- Carries the electrics inside the robot's base, about 2 kg with boards.
- Datum: robot's axis x = y = 0; mounting surface at z = 0.
- Stands between four 30 × 30 slotted columns: inner faces at x = ±100, centres at y = ±95. It is lowered in from above.
- Takes a computer 117 × 112 (M3 threads underneath, 95 × 90 apart), a board 120 × 70 (holes 110 × 60), three round boards of 50 mm (three holes on 42 mm), and six units with two M4 holes each, 48 to 64 mm apart.
- Two battery leads of 4.5 mm come up through it.
- Room: y = -230 to 230; below, down to z = -60.
- The boards and the six units must be changeable from above.
- Needed: two a year.

Everything here is light, so one folded sheet replaces a plate with brackets. I cut it by laser and bend down two flanges, 32 mm deep, which stiffen it and reach the columns. It is 199 ± 0.5 mm wide outside, and four M6 screws through the flanges hold it to the columns' slots. The full 200 mm between the columns would leave no play for lowering it in, and folding holds such a width only to about ±0.5 mm. At 199 mm there is 0.5 to 1.5 mm in all; the screws draw up what gap is left.

The thickness comes from the threads. In 4 mm sheet an M4 has nearly six turns, so boards and units screw in from above without nuts. Only the computer is held from below, through 3.4 mm holes, because its threads are underneath. 5052-H32 bends far better than 6061-T6, but an inner radius equal to the thickness is tight at 4 mm, so the bends run across the grain.

The deck is 366 mm long, from y = -150 to 216, which gives every unit its own place. A 30 mm hole near the middle takes a grommet for the battery leads.

The model, in build123d:

```python
"""Deck. It is built standing on end: the brief's z (up) is y here, and the brief's y is -z."""

import math
from build123d import *

CLEAR = {2: 2.4, 2.5: 2.9, 3: 3.4, 4: 4.5, 5: 5.5, 6: 6.6, 8: 9}
TAPPED_T = 4
PROFILE = 30
COLUMN_X, COLUMN_Y = 115, 95
DECK_YS = (-150, 216)
DECK_FLANGE = 32
DECK_PLAY = 0.5  # to the columns on each side, for lowering it in; the width outside is 199 +-0.5
COMPUTER_AT = (-34, -90)
COMPUTER_HOLES = (95, 90)
CONTACTORS_AT = [(-52, 105), (-52, 158)]
CONTACTOR_HOLES = 56
RESISTOR_AT = (-52, 200)
RESISTOR_HOLES = 48
RELAY_AT = (45, 164)
CHOPPER_AT = (45, 200)
CONVERTER_AT = (45, 105)
CONVERTER_HOLES = 64
DECK_POWER_AT, DECK_DRIVERS, DECK_HOLE_AT, DECK_HOLE = (-30, 8), [(63, -115), (63, -55), (63, 8)], (-10, 62), 30
DRIVER_PCD = 42
POWER_HOLES = (110, 60)
DOWN = (Align.CENTER, Align.CENTER, Align.MAX)
X, Y, Z = Vector(1, 0, 0), Vector(0, 1, 0), Vector(0, 0, 1)


def frame(origin, z=Z, x=None):
    """A place whose z axis points out of the work, the way a drill or a screw comes from."""
    z = Vector(z)
    return Location(Plane(Vector(origin), x_dir=x or (Y if abs(z.X) > 0.9 else X), z_dir=z))


def spots(at, points, z=0):
    return [at * Pos(x, y, z) for x, y in points]


def polar(radius, angle):
    return radius * math.cos(math.radians(angle)), radius * math.sin(math.radians(angle))


def bolt_circle(d, count, start=0):
    return [polar(d / 2, start + k * 360 / count) for k in range(count)]


def grid(w, h, centre=(0, 0)):
    return [(centre[0] + i * w / 2, centre[1] + k * h / 2) for i in (-1, 1) for k in (-1, 1)]


def bore(frames, d, depth):
    with Locations(*frames):
        Cylinder(d / 2, depth, align=DOWN, mode=Mode.SUBTRACT)


def both(v):
    return -v, v


def strip(path, thickness, radius):
    """The section of a bent strip; path is the middle of the sheet, by its corners, and radius the inner one."""
    with BuildSketch() as sketch:
        with BuildLine():
            FilletPolyline(*path, radius=radius + thickness / 2)
        trace(line_width=thickness)
    return sketch.sketch


DRIVER_HOLES = bolt_circle(DRIVER_PCD, 3, 90)
DECK_X = COLUMN_X - PROFILE / 2 - DECK_PLAY - TAPPED_T / 2
DECK = ([(-DECK_X, -DECK_FLANGE), (-DECK_X, -TAPPED_T / 2), (DECK_X, -TAPPED_T / 2), (DECK_X, -DECK_FLANGE)], TAPPED_T, TAPPED_T, (-DECK_YS[1], -DECK_YS[0]))
LAID = Rot(90, 0, 0)  # lays a strip down, so that its y points up
PLAN = LAID.inverse()  # from the plan of a strip that is laid down to the strip's own axes


def bent(shape):
    path, thickness, radius, (low, high) = shape
    extrude(strip(path, thickness, radius).moved(Pos(0, 0, low)), high - low, dir=Z)


def shifted(points, centre):
    return [(x + centre[0], y + centre[1]) for x, y in points]


DECK_SCREWS = [frame((side * (DECK_X - TAPPED_T / 2), y, -20), -side * X) for side in (-1, 1) for y in both(COLUMN_Y)]
DECK_UNITS = [*(("Contactor", at, CONTACTOR_HOLES) for at in CONTACTORS_AT), ("Precharge resistor", RESISTOR_AT, RESISTOR_HOLES),
              ("Converter", CONVERTER_AT, CONVERTER_HOLES), ("Safety relay", RELAY_AT, CONVERTER_HOLES), ("Brake chopper", CHOPPER_AT, CONVERTER_HOLES)]
DECK_UNIT_SCREWS = [(x + side, y) for _, (x, y), holes in DECK_UNITS for side in both(holes / 2)]

with BuildPart() as deck:
    bent(DECK)
    bore([PLAN * f for f in DECK_SCREWS], CLEAR[6], TAPPED_T)
    bore(spots(PLAN, grid(*COMPUTER_HOLES, COMPUTER_AT)), CLEAR[3], TAPPED_T)
    bore(spots(PLAN, grid(*POWER_HOLES, DECK_POWER_AT) + [p for centre in DECK_DRIVERS for p in shifted(DRIVER_HOLES, centre)]), 3, TAPPED_T)
    bore(spots(PLAN, DECK_UNIT_SCREWS), 4, TAPPED_T)
    bore(spots(PLAN, [DECK_HOLE_AT]), DECK_HOLE, TAPPED_T)

result = deck.part
```
